Across the middle of the crawler's gear room lies a steel sleeve that carries a bevel wheel and two spur gears, all keyed to it. The sleeve passes the torque between them. What is missing is the part that carries the sleeve in its bearings.

Take the crawler's centre plane as zero; everything is symmetrical. The sleeve has a 16 mm bore and reaches to ±34. Next come a 2 mm shim, 15 mm in the bore, and a 15 × 32 × 9 ball bearing, so the bearings end at ±45. Closed plugs follow, just clear of them. The sleeve with its gears is too wide for the bearing bores: it is held in the room first, and your part goes in from one side. An M5 set screw in the sleeve, at −12, can hold it.

The gears push sideways with up to 1.3 kN at 29 mm and 1.6 kN at 12 mm. Clean, greased room. 25 a year.

Since the sleeve carries the torque, this shaft only bends. It needs no keyway, and can be slid through the waiting sleeve from outside.

The middle is 15.96 mm, a close slide in the 16 mm bore. The ends are 15.01, a light press in the bearings. The shaft is 90 long, so that it ends flush with the bearings at ±45. It steps down just inside the sleeve, with a short cone from 32.5 to 33.5. The shims therefore rest on the sleeve's ends, not on the shaft, and the stack is set by the shims alone. Both ends are chamfered 0.5.

If both pushes act the same way, the nearer bearing takes about 2.1 kN. Seven millimetres away, at the step, that gives 15 N m and 45 MPa in the 15 mm section. Alloy steel 42CrMo4 has ample margin for this and grinds well. The shaft is turned in two chuckings, then ground for the bearings.

The model, in CadQuery:

```python
"""Cross shaft. Plain, since the sleeve carries the torque."""

import cadquery as cq

SLIP = 0.04
K5 = 0.01
GEAR_W = 10
GEAR_X = 24
CROSS_BEARING = (15, 32, 9, 20.4)
SHIM_T = 2
CROSS_BORE = 16

CROSS_SHOULDER = GEAR_X + GEAR_W
CROSS_END = CROSS_SHOULDER + SHIM_T + CROSS_BEARING[2]

journal = CROSS_BEARING[0] + K5
half = [
    (0, CROSS_END),
    (journal / 2, CROSS_END),
    (journal / 2, CROSS_SHOULDER - 0.5),
    ((CROSS_BORE - SLIP) / 2, CROSS_SHOULDER - 1.5),
]
shaft = (
    cq.Workplane("XZ")
    .polyline(half + [(r, -z) for r, z in half[::-1]])
    .close()
    .revolve(360, (0, 0), (0, 1))
    .faces("<Z or >Z")
    .edges()
    .chamfer(0.5)
)

result = shaft
```
